In a foam prosthetic foot the wooden keel stops at the ball. Something flexible must carry on into the toes, stop the keel's tip from tearing through the sole, and bring the toes back after each step.

All positions are from the ankle hinge, forwards, and from the foot's middle line.

- Keel: flat underside from 64 to 97 mm ahead, 54 mm wide, with tip corners of 20 mm radius. Glue and two staples with 14 mm legs are available.
- Sandal gap: starts 137 mm ahead, 19 mm to the big toe's side, and runs to the tip at 16 mm. It is up to 4 mm wide and must stay free.
- Toe ends: big toe 180 mm ahead, smallest toe 152 mm.
- Foam is poured round the part afterwards and must cover it.
- It bends at every step, in damp foam.
- 3,000 a year.

Bending at every step with no set calls for a textile. I use four-ply woven belting, 4 mm thick. With 14 mm staple legs that leaves about 9 mm in the keel. The outline is flat, so a steel-rule die cuts it in one stroke.

It starts 66 mm ahead of the hinge, which gives 31 mm of overlap under the keel for glue and staples, and it is about as wide as the keel there. Ahead of the tip it forks round the sandal gap. The fork's root is at 130 mm, 7 mm short of the gap, so foam closes round it. One tongue runs 162 mm ahead into the big toe, the other 154 mm into the middle toes. The smallest toe ends too early to be worth reaching, and the edge cuts back before it. All corners get a 3 mm radius.

CAD program (FreeCAD, mm):

```python
"""Toe belt."""

import FreeCAD as App
import Part
from FreeCAD import Vector

LARGE = 25
BELT_T, BELT_FROM, BELT_CORNER = 4, 66, 3
BELT_OUTLINE = [(BELT_FROM, -26), (128, -23), (134, -14), (154, -11), (154, 10), (130, 12), (130, 25), (162, 25), (162, 34), (BELT_FROM, 27)]  # forked round the sandal gap


def belt_outline(size):
    return [Vector(x * size / LARGE, y * size / LARGE, -BELT_T) for x, y in BELT_OUTLINE]


def make_toe_belt(size=LARGE):
    """Four-ply woven belting, glued and stapled under the keel's tip: it keeps the tip from tearing through the sole, and brings the toes back"""
    points = belt_outline(size)
    outline = Part.Face(Part.makePolygon(points + points[:1]))
    belt = outline.extrude(Vector(0, 0, BELT_T))
    corners = [e for e in belt.Edges if e.BoundBox.ZLength > BELT_T / 2]
    return belt.makeFillet(BELT_CORNER, corners)


result = make_toe_belt()
Part.show(result)
```
